The drone's nose needs an upper cover that keeps spray and sun off the electronics. It comes off for service. Measure from the middle of the four rotors: x aft, z up from the ground.

- It meets the lower shell along a seam that rises from (x -325, z 305) through (-300, 334) and (-255, 344) to (-235, 350), where that shell drops away. The cover's edge runs on to (-200, 360). In plan seam and edge run through (-327, ±54), (-258, ±135) and (-200, ±157).
- M3 threads wait at (-305, ±54), z 340, and (-248, ±116), z 362.
- Under it are an electronics case up to z 370 (x -270 to -223, y ±85), its rim and screws up to z 365 (x -281 to -221, y ±95), a satellite antenna up to z 400 at (-210, 0), the frame beam under it up to z 393 (y ±72), and frame corners, up to z 390 inboard of a line from (-218, ±82) to (-146, ±136) and up to z 381 outboard of it.
- Behind, the tank's front slopes from (x -196, z 388) to (-138, 442), then stands upright. The cover should close up to it.

500 a year, in a light colour.

A satellite antenna sits underneath, so metal and carbon are out. ASA lets its signal through and keeps its strength and colour in the sun.

The hood is injection moulded with a 2.5 mm wall. A formed sheet would be cheaper to tool, but its four screw wells would have to be glued on. These are tapered bosses on the inside, which reach down to the threads and sink the screw heads. Roots of 1.2 mm radius ease the corner where they meet the skin.

The skirt continues the seam's outline and leans in 2 degrees, so it leaves the mould. Above it are a low shoulder and a steeper cabin with a ridge along the middle, which rise over antenna and tank front. The creases between the flat facets stiffen the thin skin. The shoulder's outside edges are rounded by 5 mm, and the inside creases under the cheeks by 2.5 mm. The back is open and ends just ahead of the tank's upright front.

The frame corners set the shoulder's height. Its inside passes 1.3 mm above them where they come closest, at (-218, ±82). With a shoulder 2 mm lower, the inside of the crease between shoulder and cabin would lie at z 389.7 at (-214, ±85), 0.3 mm too low.

CAD program (CadQuery, mm):

```python
"""Hood."""

import math
import cadquery as cq

SIDES = (-1, 1)  # left and right, or front and rear
BEAM_H = 50
BEAM_Z = 365
BEAM_BOTTOM = BEAM_Z - BEAM_H / 2
SHELL_WALL = 2.5
SHELL_BLEND = 5
WELL_FLOOR = 2.2
CREASE_R, BOSS_ROOT_R, WELL_FLOOR_R = 2.5, 1.2, 0.4  # under the hood's cheeks, and round the screw wells
NOSE_LINE = [(-327, 0), (-327, 54), (-258, 135), (-200, 157), (-141, 157)]  # plan at the seam
NOSE_LINE_Z, SKIRT_DRAFT = 325, 2
NOSE_SEAM = [(-335, 305), (-325, 305), (-300, 334), (-255, 344), (-200, 360), (-143, 364)]  # side view
HOOD_TOP = [((-327, 0, 333), (-327, 54, 333), (-265, 0, 380)), ((-265, 0, 380), (-265, 70, 380), (-141, 0, 452))]
HOOD_SHOULDER = ((-262, 135, 363), (-265, 70, 382), (-140, 157, 397))  # its inside clears the frame corners by 1.3
HOOD_CHEEK = ((-265, 66, 380), (-141, 73, 452), (-141, 120, 405))
HOOD_RIDGE = [((-262, 0, 379), (-262, 20, 379), (-215, 0, 415)), ((-215, 0, 415), (-215, 20, 415), (-141, 0, 459)), ((-215, 6, 415), (-141, 8, 459), (-141, 30, 447))]
HOOD_CHANNEL = [((-262, 0, 383), (-262, 40, 383), (-141, 0, 447)), ((-262, 42, 383), (-141, 42, 447), (-141, 50, 453))]  # the ridge rises out of it
HOOD_END = (-146, 480)
HOOD_SCREWS = [(-305, 54), (-248, 116)]
NOSE_DECK_T = 3


def tan(angle):
    return math.tan(math.radians(angle))


def turned(profile):
    """A profile of (radius, z) corners, revolved about Z."""
    return cq.Workplane("XZ").polyline(profile).close().revolve(360, (0, 0, 0), (0, 1, 0))


def block(xs, ys, zs):
    """A box between pairs of coordinates."""
    return cq.Workplane("XY", origin=(xs[0], ys[0], zs[0])).box(
        xs[1] - xs[0], ys[1] - ys[0], zs[1] - zs[0], centered=False
    )


def facet_plane(corners, inside):
    a, b, c = (cq.Vector(*corner) for corner in corners)
    normal = (b - a).cross(c - a).normalized()
    if normal.dot(a - cq.Vector(*inside)) <= 0:
        normal = normal * -1
    return cq.Plane(origin=a, xDir=b - a, normal=normal)


def faceted(stock, facets, inside, wall=0):
    """The stock, cut back to each facet and its mirror image, or to one wall under them."""
    part = stock
    for corners in facets:
        plane = facet_plane(corners, inside)
        waste = cq.Workplane(plane).workplane(offset=-wall).rect(1200, 1200).extrude(600)
        part = part.cut(waste)
        if abs(plane.zDir.y) > 1e-6:
            part = part.cut(waste.mirror("XZ"))
    return part


def side_view(corners):
    """An outline of (x, z) corners, drawn right across the aircraft."""
    return cq.Workplane("XZ").polyline(corners).close().extrude(250, both=True)


def skirt_facets(lean):
    """The nearly upright band round the nose, leaning in upward (1) or downward (-1)."""
    facets = []
    for a, b in zip(NOSE_LINE, NOSE_LINE[1:]):
        inward = cq.Vector(b[1] - a[1], a[0] - b[0], 0).normalized() * (10 * tan(SKIRT_DRAFT))
        facets.append(((*a, NOSE_LINE_Z), (*b, NOSE_LINE_Z), (a[0] + inward.x, a[1] + inward.y, NOSE_LINE_Z + 10 * lean)))
    return facets


def blended(part, radius, keep):
    """Rounds the edges whose middle passes keep."""
    return part.edges().filter(lambda edge: keep(edge.Center())).fillet(radius)


def hood_body(wall=0):
    """A low shoulder, a cabin with steep cheeks on it, and a ridge along the middle."""
    inside, floor, back = (-200, 0, 340), 280 - wall, -120 + wall
    stock = block((-400, back), (-200, 200), (floor, 500))
    shoulder = blended(
        faceted(stock, [*skirt_facets(1), *HOOD_TOP, HOOD_SHOULDER], inside, wall),
        SHELL_BLEND - wall,
        lambda middle: middle.z > floor + 1 and middle.x < back - 1,
    )
    cabin = faceted(block((-262, back), (-125, 125), (360, 500)), [HOOD_TOP[1], HOOD_CHEEK], (-150, 0, 380), wall)
    if wall:
        cabin = blended(cabin, CREASE_R, lambda middle: middle.z > HOOD_CHEEK[-1][2] and middle.x < back - 1)
    cabin = cabin.intersect(faceted(stock, skirt_facets(1), inside, wall + 8))
    channel = faceted(block((-270, back + 1), (-70, 70), (370, 500)), HOOD_CHANNEL, (-200, 0, 480), -wall)
    ridge = faceted(block((-262, back), (-50, 50), (365, 500)), HOOD_RIDGE, (-150, 0, 380), wall)
    return shoulder.union(cabin).cut(channel).union(ridge)


def hood_parting():
    """What lies under and behind the hood's rim."""
    return side_view([(-420, NOSE_SEAM[0][1]), *NOSE_SEAM[1:-1], (NOSE_LINE[-1][0], NOSE_SEAM[-1][1]), HOOD_END, (HOOD_END[0], 520), (-60, 520), (-60, 240), (-420, 240)])


def screw_well(x, y, floor, top):
    """The boss and the pocket of an M3 screw sunk into a shell; the boss stands on floor."""
    rise = top - floor
    boss = turned([(0, 0), (5.2, 0), (5.2 + rise * tan(2), rise), (0, rise)])
    pocket = turned([(0, -1), (1.7, -1), (1.7, WELL_FLOOR), (3.3, WELL_FLOOR), (3.3 + (rise + 5) * tan(2), rise + 5), (0, rise + 5)])
    pocket = pocket.edges("%CIRCLE").edges(cq.selectors.RadiusNthSelector(1)).fillet(WELL_FLOOR_R)
    return boss.translate((x, y, floor)), pocket.translate((x, y, floor))


HOOD_SEATS = [(x, side * y, z) for (x, y), z in zip(HOOD_SCREWS, (BEAM_BOTTOM, BEAM_BOTTOM - NOSE_DECK_T + 25)) for side in SIDES]

hood = hood_body().cut(hood_body(SHELL_WALL)).cut(hood_parting())
mid_wall = hood_body(SHELL_WALL / 2)
for x, y, z in HOOD_SEATS:
    boss, pocket = screw_well(x, y, z, z + 18)
    hood = hood.union(boss.intersect(mid_wall))
    around = cq.selectors.BoxSelector((x - 6, y - 6, z), (x + 6, y + 6, z + 18))
    hood = hood.edges("%ELLIPSE").edges(around).fillet(BOSS_ROOT_R)
    hood = hood.cut(pocket)

result = hood
```
